This housing holds the output bearing of a robot's joint drive and bolts the drive to its neighbour. Twelve per machine, 24 a year; any gear set must fit any housing.

Datum: z along the joint axis, x pointing away from the mounting face; angles count from x.
- Gear ring: 135 mm across, face at z = 30, a 110 mm pilot standing 3 mm above it. Twelve M6 screws on a 120 mm circle run through to a cover ring. Two 6 mm dowels on that circle, at 15° and 195°, stand out 6.5 mm.
- The gear's flexible cup, 101 mm across, turns inside up to z = 58.6.
- Crossed roller bearing: 100 mm outside, z = 62 to 75. The cover ring centres its last 1.5 mm.
- Mounting face: flat, 95 mm from the axis. Two M10 bolts enter at z = 44, 32 mm either side, into 20 mm steel bars parallel to the axis and 78 mm from it. The bars' heads, 24 × 21 × 3, end at z = 64.

Worst loads: 10.4 kN radial, 2 kN axial, 1,120 N m.

The gear runs true only if its ring and the output bearing share one axis. Both seats, 110 and 100 mm, are therefore cut in one set-up. At 24 a year that means milling from a block. 7075-T6 carries the bolt loads with little mass.

The body is a 135 mm drum, level with the gear ring. A 104 mm bore clears the turning cup by about 1.5 mm. Above it a 3 mm lip, 94 mm inside, supports the bearing's outer ring. The bearing's seat is 11.5 deep, which leaves 1.5 mm for the cover ring.

The pilot alone centres the gear. Its dowels only set the angle, so they enter radial slots, 0.04 mm wider and 0.6 mm longer than they are. Any gear set then fits.

A lug from z = 30 to 64 carries the mounting face. It has bores for the two steel bars, 3 mm pockets for their heads, and a window 34 mm wide between them.

CAD program (build123d, mm):

```python
"""Hip gear housing. Holds the crossed roller bearing beyond the flexspline. Ring, housings and circular spline are bedded on each other in flange sealant."""

import math
from dataclasses import dataclass
from build123d import *

EDGE = 0.5  # lead-in chamfers
CLEAR = {3: 3.4, 4: 4.5, 5: 5.5, 6: 6.6, 8: 9, 10: 11}
FRAME_Z = 44  # height of the M10 bolts in this housing's mounting face
BOARD_T = 1.6
ARM = 12  # a fork's arm under its flange
HUB_FLANGE = 9
ROLLER_W, ROLLER_PROUD = 13, 1.5  # crossed roller bearing, and how far it stands into the ring that it centres
CUP_WASHER_T = 3
SHIELD_T, WALL_T = 5, 6.5  # the shield's seat before the motor, and the wall behind it
GEAR_PILOT = 3
BALL = (17, 30, 7)
STANDOFF_L = 22
PLUG_ENTRY = 14
BUS_SOCKET = (9, 18, 21)  # behind the inlet; its plug goes in from outside
INLET_L = 10.5
MOTOR_PLUG_L = 14
CODE_RING = (40, 48, 2)  # ring magnet of the output encoder
CODE_GAP = 1.9
LUG_R, WINDOW_R = 6, 5.5
SPLINE_DOWEL, DOWEL_END_ROOM = 30, 0.5
SLOT_PLAY, SLOT_TRAVEL, SLOT_LEAD = 0.04, 0.6, 0.3  # slots for the dowels that only clock a piece: room across and along, and lead-in
CUP_DOWEL = 24
ANCHOR_HEAD = 4
ANCHOR_FLATS = 1
ANCHOR_HEAD_T = 3
ANCHOR_POCKET_R = 3.2
RING_SCREWS = 12
SPLINE_DOWELS = (2, 180 / RING_SCREWS)  # count, and the first one's angle
CORE_D = 2.6
BRAKE_LEAD_D = 2
LOOM_BEND = 1.2


@dataclass(frozen=True)
class Drive:
    """One size of joint drive. z is its axis, with 0 midway between the fork's arms and the output at +z; the lugs point to -x."""

    name: str
    fork: float  # from the middle to an arm's inner face
    rear: float  # the motor housing's end
    rear_bore: float
    end: float  # the support bearing's outer face
    support: tuple  # that bearing: outside, width, balls
    cap_t: float
    cap_boss: tuple  # diameter, outer face
    cap_room: tuple  # diameter, floor
    cap_screws: tuple  # count, thread, length
    foot: float  # from the axis to the lugs' feet
    lugs: tuple  # the gear housing's and the motor housing's
    window: tuple  # through both lugs: from the axis, to, width
    anchor: tuple  # barrel nuts: from the axis, from the middle, diameter
    bolt: int
    bolt_z: tuple
    dowel: int
    dowel_y: float
    ring_boss: float
    m: int  # the screws through ring, gear housing and circular spline, and the dowels of both splines
    through: float  # those screws' length
    disc: float  # bright output flange
    disc_hole: float
    flange_pcd: float
    flange_m: int
    inner: tuple  # the flange's inner screws: circle, thread
    hub_bore: float  # takes the clamp disc's spigot from one end, and the flange's from the other
    stub_screws: int
    roller: tuple  # bore, outside
    seal: tuple
    spline: tuple  # strain wave set: outside, width, bolt circle, pitch diameter
    pilot: float  # the circular spline's, in the gear housing
    cup: tuple  # length, boss, bore, bolt circle, boss thickness, screws
    wave: tuple  # hub diameter, hub height
    stator: tuple  # outside, stack, end winding, inside, rotor's bore, bare rim
    shield_d: float  # and the circular spline's pilot in the motor housing
    brake: tuple  # outside, bolt circle
    board: tuple  # outside, bolt circle
    socket_r: float
    lead: tuple  # the motor's cores: x and y where they pass wall and board, diameter

    drum = property(lambda d: d.spline[0])  # the housings take the size of the circular spline between them
    face = property(lambda d: d.fork - HUB_FLANGE - 1)  # outer side of the crossed roller bearing
    roller_z = property(lambda d: d.face - ROLLER_W)
    seat = property(lambda d: d.lugs[0][0])
    front = property(lambda d: d.lugs[0][1])
    cup_z = property(lambda d: d.seat + d.cup[0])
    cup_low = property(lambda d: d.cup_z - d.cup[4])  # inner face of the flexspline's boss
    washer_z = property(lambda d: d.cup_low - CUP_WASHER_T)
    cup_dowel_depth = property(lambda d: d.washer_z + CUP_DOWEL + 2 * DOWEL_END_ROOM - d.roller_z)  # in the hub
    slot_depth = property(lambda d: (SPLINE_DOWEL - d.spline[1]) / 2 + DOWEL_END_ROOM)
    cup_room = property(lambda d: round(d.spline[3]) + 2)
    spline_z = property(lambda d: d.seat - d.spline[1])
    wave_z = property(lambda d: d.spline_z - d.wave[1])
    ball_z = property(lambda d: d.wave_z - 2 - BALL[2])
    stack_top = property(lambda d: d.spline_z - SHIELD_T - 1 - d.stator[2])
    stack_z = property(lambda d: d.stack_top - d.stator[1])
    rear_ball_top = property(lambda d: d.stack_z - 4.5)
    wall_top = property(lambda d: d.stack_z - d.stator[2] - 1)
    brake_z = property(lambda d: d.wall_top - WALL_T)
    board_z = property(lambda d: d.brake_z - STANDOFF_L)
    code_z = property(lambda d: d.board_z - BOARD_T - CODE_GAP - CODE_RING[2])
    inlet_z = property(lambda d: d.board_z + PLUG_ENTRY)
    inlet_r = property(lambda d: d.socket_r + BUS_SOCKET[0] / 2 + INLET_L)  # where the inlet plug's head seats
    lead_reach = property(lambda d: math.ceil(3.05 * LOOM_BEND * d.lead[2]))
    motor_plug = property(lambda d: (d.lead[0] - d.lead_reach - MOTOR_PLUG_L / 2, d.lead[1]))
    brake_lead_r = property(lambda d: d.brake[0] / 2 + 3.1 * BRAKE_LEAD_D)
    lip_z = property(lambda d: d.end + d.support[1] + 1)
    arm_z = property(lambda d: d.fork + ARM)


HIP = Drive(
    "Hip", fork=85, rear=-51, end=-69, foot=95, lugs=((30, 64), (-46, -1)), window=(69, 90, 34), anchor=(78, 32, 20),
    m=6, disc=94, disc_hole=20, flange_pcd=80, flange_m=6, inner=(40, 5), stub_screws=12, cap_screws=(12, 5, 16), cap_t=7, cap_boss=(110, -65),
    rear_bore=111, cap_room=(104, -62), bolt=10, bolt_z=(FRAME_Z, -14), dowel=8, dowel_y=52, ring_boss=106, through=75, hub_bore=26,
    roller=(70, 100), seal=(90, 100, 5), support=(72, 12, 6), spline=(135, 17, 120, 101.6), pilot=110, cup=(28.6, 64, 32, 50, 8.5, 10), wave=(31.4, 7.4),
    stator=(108, 19, 5.5, 81, 68, 2.5), shield_d=111, brake=(80, 72), board=(103, 92), socket_r=45.5, lead=(9, 45.5, CORE_D),
)
UP, DOWN = (Align.CENTER, Align.CENTER, Align.MIN), (Align.CENTER, Align.CENTER, Align.MAX)


def on(origin, normal):
    """A place on a face: holes go in against the normal."""
    return Plane(origin, z_dir=normal).location


def polar(radius, angle):
    return radius * math.cos(math.radians(angle)), radius * math.sin(math.radians(angle))


def circle_of(pcd, count, start=0):
    return [polar(pcd / 2, start + 360 * k / count) for k in range(count)]


def bore(diameter, depth, lead=0):
    Cylinder(diameter / 2, depth, align=DOWN, mode=Mode.SUBTRACT)
    if lead:
        Cone(diameter / 2, diameter / 2 + lead, lead, align=DOWN, mode=Mode.SUBTRACT)


def dowel_slot(diameter, depth):
    """For a dowel that only clocks a piece: it lies along x, and is cut to either side of a face at z = 0."""
    with BuildPart(mode=Mode.PRIVATE) as slot:
        with BuildSketch():
            SlotCenterToCenter(SLOT_TRAVEL, diameter + SLOT_PLAY)
        extrude(amount=depth)
        with BuildSketch():
            SlotCenterToCenter(SLOT_TRAVEL, diameter + SLOT_PLAY + 2 * SLOT_LEAD)
        extrude(amount=SLOT_LEAD, taper=45)
        mirror(about=Plane.XY)
    return slot.part


def ring_screws_of(d):
    return circle_of(d.spline[2], RING_SCREWS)


def spline_slots_of(d):
    return PolarLocations(d.spline[2] / 2, *SPLINE_DOWELS)


def anchor_pocket_of(d):
    return d.anchor[2] + ANCHOR_HEAD + 1, d.anchor[2] + ANCHOR_FLATS + 0.2


def drum_with_lug(d, low, high, lug, bolt_z):
    """A length of the drum. Two bolts go through its lug's foot into the barrel nuts."""
    near, far, wide = d.window
    with BuildPart() as drum:
        with Locations((0, 0, low)):
            Cylinder(d.drum / 2, high - low, align=UP)
        with BuildSketch(Plane.XY.offset(lug[0])) as outline:
            Rectangle(d.foot, d.drum, align=(Align.MAX, Align.CENTER))
            fillet(outline.vertices().group_by(Axis.X)[0], LUG_R)
            with Locations((-(near + far) / 2, 0)):
                RectangleRounded(far - near, wide, WINDOW_R, mode=Mode.SUBTRACT)
            with Locations((-d.anchor[0], -d.anchor[1]), (-d.anchor[0], d.anchor[1])):
                Circle(d.anchor[2] / 2, mode=Mode.SUBTRACT)
        extrude(amount=lug[1] - lug[0])
        with Locations(*[on((-d.foot, side * d.anchor[1], bolt_z), (-1, 0, 0)) for side in (-1, 1)]):
            bore(CLEAR[d.bolt], d.foot - d.anchor[0] + d.anchor[2] / 2 + 1)
    return drum.part


d = HIP

top, slot = d.face - ROLLER_PROUD, dowel_slot(d.m, d.slot_depth)
with BuildPart() as housing:
    add(drum_with_lug(d, d.seat, top, d.lugs[0], d.bolt_z[0]))
    with Locations((0, 0, top)):
        bore(d.roller[1], top - d.roller_z, EDGE)
        bore(min(d.roller[1] - 6, d.cup_room), top - d.seat)
        with Locations(*ring_screws_of(d)):
            bore(CLEAR[d.m], top - d.seat)
    with Locations(on((0, 0, d.seat), (0, 0, -1))):
        bore(d.pilot, GEAR_PILOT + EDGE, EDGE)
        bore(d.cup_room, d.cup[0] + 0.4)
    with Locations((0, 0, d.seat)), spline_slots_of(d):  # the pilot centres the circular spline, and its dowels clock it
        add(slot, mode=Mode.SUBTRACT)
    with BuildSketch(Plane.XY.offset(d.front)), Locations((-d.anchor[0], 0)), GridLocations(0, 2 * d.anchor[1], 1, 2):  # for the barrel nuts' heads
        RectangleRounded(*anchor_pocket_of(d), ANCHOR_POCKET_R)
    extrude(amount=-ANCHOR_HEAD_T, mode=Mode.SUBTRACT)

result = housing.part
```
